Disinfectant sloshes in a robot's tank as it drives, and the joint under the tank's snap-on lid has to hold it back. The fill opening is 226 mm square with corners of 20 mm radius. Round it runs a sunk seat, 7 mm wide and 2 mm deep, and the lid's flat underside closes level with the seat's upper edge. Four snap arms hold the lid down with 120 N in all, and staff open it by hand for each filling. The liquids are dilute chlorine and peracetic acid. 500 a year.

The lid closes on a hard stop, so the gasket works in a fixed gap of 2 mm. A 3 mm strip is squeezed there by a third, enough to follow an uneven moulding.

The snap arms limit the stiffness. The ring is 4 mm wide and about 890 mm long, so it covers some 3,570 mm². The arms' 120 N would be used up at 34 kPa. Common soft EPDM sponge comes too near: it takes some 15 to 35 kPa when squeezed by only a quarter. The ring needs the extra-soft closed-cell grade, below 15 kPa at a quarter, which should stay under 34 kPa at a third. A closing test must confirm it; solid rubber would push the lid open.

The ring starts 1.5 mm from the opening and ends 1.5 mm short of the seat's outer wall. It can therefore spread when squeezed and does not hang into the opening, where the tank's edge would pinch it as the lid closes. Its corners follow the seat's.

It is cut in one piece from sheet on a steel-rule die, so there is no butt joint to leak, and it is glued to the lid, away from the pouring.

CAD program (FreeCAD, mm):

```python
"""Lid gasket."""

import FreeCAD as App
import Part
from FreeCAD import Vector

FILL_OPENING = 226
FILL_R = 20
LID_GASKET = (1.5, 5.5)
LID_GASKET_T = 3


def panel(z, size, radius, height):
    x, y = size
    box = Part.makeBox(x, y, height, Vector(-x / 2, -y / 2, z))
    corners = [
        e for e in box.Edges
        if abs(e.Vertexes[0].X - e.Vertexes[-1].X) < 1e-6
        and abs(e.Vertexes[0].Y - e.Vertexes[-1].Y) < 1e-6
    ]
    return box.makeFillet(radius, corners)


def fill_outline(z, grow, height):
    return panel(z, (FILL_OPENING + 2 * grow, FILL_OPENING + 2 * grow), FILL_R + grow, height)


gasket = fill_outline(0, LID_GASKET[1], LID_GASKET_T)
gasket = gasket.cut(fill_outline(0, LID_GASKET[0], LID_GASKET_T))

result = gasket
Part.show(result)
```
